This part closes the top or bottom of a fire-rated busway body and carries a fitter's foot, 900 N on a 100 mm square midway between its supports, without yielding. It lies on two outward flanges that are flat from 55 to 86 mm either side of the centre line, drilled for M6 at 70 mm from that line, at mid-length, every 200 mm out to 1,000 mm and again at 1,095 mm each way; end brackets leave it 2,235 mm of length. The long seams are sealed against dust and splashes, a 12 mm fire board 99 mm wide is cemented to the inside, the part faces the fire directly, and 2,000 are needed a year.

The foot settles the thickness. Across the 110 mm between the flanges' flats, 900 N spread over 100 mm gives 450 × (55 − 25) = 13,500 N·mm. On a 100 mm strip of 2.5 mm sheet that is 130 MPa, just under the 140 MPa minimum usual for DC01; 2 mm would reach about 200 MPa.

The sheet is laser cut and bent on a press brake, then given a fire coating. It is 185 mm wide, with two lips 17 mm deep overall. They pass 4 mm outside the flange tips, cover the sealed seam and stiffen the edge between bolts. The length is 2,234 mm, 1 mm less than the room between the brackets. The 26 holes are 6.6 mm, plain clearance for M6, and match the flanges.

CAD program (FreeCAD, mm):

```python
"""Cover."""

import FreeCAD as App
import Part
from FreeCAD import Vector

PLAY = 1  # where a cut piece lies between bends
SHELL = SHELL_T, SHELL_R = 2.5, 2.5  # sheet and inside bend radius
BODY_L = 2240
SIDE_L = BODY_L - 2 * SHELL_T
COVER_L, COVER_W, LIP = SIDE_L - PLAY, 185, 17
HOLE = 6.6
PITCH = 200
ROW_X = [PITCH * i for i in range(-5, 6)]
COVER_END_X = 1095
COVER_BOLT_X = [-COVER_END_X, *ROW_X, COVER_END_X]
COVER_BOLT_Y = 70


def both(size):
    return -size, size


def rounded_block(length, width, height, radius, z=0):
    """Block centred on the z axis, with its two long bottom edges rounded."""
    block = Part.makeBox(length, width, height, Vector(-length / 2, -width / 2, z))
    edges = [e for e in block.Edges
             if abs(e.CenterOfMass.x) < 1e-6 and abs(e.CenterOfMass.z - z) < 1e-6]
    return block.makeFillet(radius, edges)


def channel(sheet, width, depth, length):
    """U channel along x with its back on the XY plane."""
    thickness, radius = sheet
    outside = rounded_block(length, width, depth, radius + thickness)
    inside = rounded_block(length + 2, width - 2 * thickness, depth, radius, thickness)
    return outside.cut(inside)


cover = channel(SHELL, COVER_W, LIP, COVER_L)
holes = [Part.makeCylinder(HOLE / 2, SHELL_T + 2, Vector(x, y, -1))
         for x in COVER_BOLT_X for y in both(COVER_BOLT_Y)]
cover = cover.cut(Part.makeCompound(holes))

result = cover
Part.show(result)
```
